Please design the piece that joins the shin cuff of a left knee brace to the flat strut beside the leg. Datum: knee axis; x rearward, y toward the leg, z up; mm.

The strut's face is at y = 19. Two 6 mm dowels stand 5 mm out of it at (x, z) = (−68.7, −80.3) and (−18.5, −110). Two M5 cap screws come through from your side at (−43.6, −73.3) and (−29.5, −111.8) and clamp the strut. The cuff's outer face is flat at y = 27 from x = −13 to 9, then curves round the shin at radius 49 about (−13, 76). It is 64 high, centred on z = −102, and is held by M5 screws at x = −6, z −88 and −106. The shin pushes it forward with 514 N at y = 87. It will see rain. Yearly need: 150.

The shin's push acts 60 mm inboard of the cuff's flat and tries to pry it off: 514 N × 0.06 m = 31 N m. If the cuff levered on the end of its flat, only 7 mm from the screws, they would have to hold 4.4 kN. So the block grows a saddle, 32 mm high, that follows the 49 mm curve forward to x = −50. Its tip then bears about 0.74 kN, and the screws hold some 0.5 kN between them.

I mill it from 6061 plate in two set-ups. The body is 8 mm thick, which just fills the gap, and 72 × 60 mm, which surrounds all six fasteners. The strut's screw heads sink in 10 mm counterbores, flush with the cuff's seat, with 3 mm of metal under them. The dowel holes are 6.03 mm with a lead-in. The cuff's M5 threads run right through. Two pockets on the strut's side leave a 2 mm floor and save mass.

CAD program (CadQuery, mm):

```python
"""Left blade block."""

import math
import cadquery as cq

CLEAR = {2: 2.2, 2.5: 2.8, 3: 3.4, 4: 4.5, 5: 5.5}
LEAD_IN = 0.4
POCKET_R = 3.3
NOSE_ANGLE = 20
KNUCKLE_HALF = 13
CLAMP_SCREWS = [(-66, -54), (-66, -95)]
BLADE_DOWELS = [(-92, -52), (-55, -97)]  # they pass the blade's 75 N m with 1.3 kN each
BLADE_DOWEL_SLIP = 6.03
BLADE_T = 6
BLOCK_U, BLOCK_V, BLOCK_T, BLOCK_SEAT = (-101, -29), (-104, -44), 8, 3
BLOCK_FLOOR, BLOCK_SINK, BLOCK_POCKETS = 2, 10, [(-97, -75, -101, -59), (-58, -32, -69, -47)]
BLOCK_Y = KNUCKLE_HALF + BLADE_T
SHIN_CUFF_SCREWS = [(-6, -88), (-6, -106)]
SADDLE_FRONT, SADDLE_Z = -50, (-114, -82)
SHIN = ((-2, 87), (22, 22), 49)


def nose(y):
    """The side view at y, in the block's own axes u, v, which are turned by NOSE_ANGLE. It grows outward."""
    a = math.radians(NOSE_ANGLE)
    return cq.Workplane(cq.Plane((0, y, 0), (math.cos(a), 0, math.sin(a)), (0, -1, 0)))


def panel(y, u0, u1, v0, v1, radius):
    """A rounded plate, BLOCK_T thick, that grows outward from y."""
    return (
        nose(y)
        .moveTo((u0 + u1) / 2, (v0 + v1) / 2)
        .rect(u1 - u0, v1 - v0)
        .extrude(BLOCK_T)
        .edges("|Y")
        .fillet(radius)
    )


def corner(cuff):
    """The centre of a cuff's curve at its outer side."""
    (x, y), (dx, dy), _ = cuff
    return x - dx / 2, y - dy / 2


def make_left_blade_block():
    top = BLOCK_Y + BLOCK_T
    block = panel(top, *BLOCK_U, *BLOCK_V, 5)

    # a saddle backs the cuff's curve, so that the shin doesn't pry at its screws
    x, y = corner(SHIN)
    height = SADDLE_Z[1] - SADDLE_Z[0]
    base = cq.Workplane("XY", origin=(0, 0, SADDLE_Z[0]))
    saddle = (
        base.moveTo((SADDLE_FRONT + x) / 2, (top - 1 + y) / 2)
        .rect(x - SADDLE_FRONT, y - (top - 1))
        .extrude(height)
        .cut(cq.Workplane("XY", origin=(x, y, SADDLE_Z[0])).circle(SHIN[2]).extrude(height))
    )
    block = block.union(saddle)

    for pocket in BLOCK_POCKETS:
        block = block.cut(panel(top - BLOCK_FLOOR, *pocket, POCKET_R))

    block = (
        block
        .cut(nose(BLOCK_Y + BLOCK_SEAT).pushPoints(CLAMP_SCREWS).circle(BLOCK_SINK / 2).extrude(-2 * BLOCK_T))
        .cut(nose(top).pushPoints(CLAMP_SCREWS).circle(CLEAR[5] / 2).extrude(BLOCK_T))
        .cut(nose(BLOCK_Y).pushPoints(BLADE_DOWELS).circle(BLADE_DOWEL_SLIP / 2).extrude(-2 * BLOCK_T))
        .faces("<Y")
        .edges("%CIRCLE")
        .filter(lambda e: abs(e.radius() - BLADE_DOWEL_SLIP / 2) < 0.01)
        .chamfer(LEAD_IN)
    )
    screws = cq.Workplane("XZ", origin=(0, top, 0)).pushPoints(SHIN_CUFF_SCREWS).circle(5 / 2).extrude(BLOCK_T)
    return block.cut(screws)


result = make_left_blade_block()
```
